On the crankshaft of a reducer, a gear is pressed onto a spline and held from above by a circlip. Something must hold it up from below, and that is this part.

- It stands on the inner ring of a tapered bearing, whose end face is 21 to 26 mm in diameter.
- The gear's underside is 7.0 mm above that face. Its bore opens to 20.5 mm there.
- The shaft between them is a 16.8 mm neck. Only the top millimetre carries spline teeth, 19.75 mm over the tips.
- The lugs of a fixed circlip round the bearing come in to 16.3 mm from the axis.
- The gear must end up just under its own circlip, although lengths vary a little.
- It turns with the shaft at 600 rpm.
- 30,000 a year.

Turning from C45 tube leaves little to cut: the part is bored, parted off and chamfered inside, and then its ends are ground. Grinding sets the length, 7.0 mm as drawn, which puts the gear just under its circlip.

The neck is too thin to centre anything, so the sleeve takes its centre from the spline teeth that reach into its top millimetre. A bore of 19.9 passes them with 0.075 mm all round. The outside of 26 matches the bearing's inner ring, so the sleeve doesn't overhang it and keeps more than 3 mm from the fixed circlip's lugs.

Chamfers of 0.3 at both mouths of the bore bring the end faces to 20.5 mm inside, the same as the gear's opening, and leave at least 180 mm² to press on. Both ends are alike, so it fits either way up.

The model, in CadQuery:

```python
"""Gear spacer."""

import cadquery as cq

HEIGHT = 92.5
BACK_Z = -38  # the end plate's back face
FACE_Z = BACK_Z + HEIGHT  # the output face
RING_W = 30  # width of the pin ring
TAPER_W = 15
WASHER_T = 2
CONE_Z = RING_W / 2 + WASHER_T
CUP_Z = CONE_Z + TAPER_W
GEAR_T = 7
GEAR_Z = FACE_Z - 8.5 - GEAR_T  # its underside
SLEEVE_BORE, SLEEVE_D, SLEEVE_EDGE = 19.9, 26, 0.3  # spacer between the front cone and the gear

length = GEAR_Z - CUP_Z
spacer = (
    cq.Workplane("XY")
    .circle(SLEEVE_D / 2)
    .circle(SLEEVE_BORE / 2)
    .extrude(length)
    .edges("%CIRCLE")
    .edges(cq.selectors.RadiusNthSelector(0))  # both mouths of the bore
    .chamfer(SLEEVE_EDGE)
)

result = spacer
```
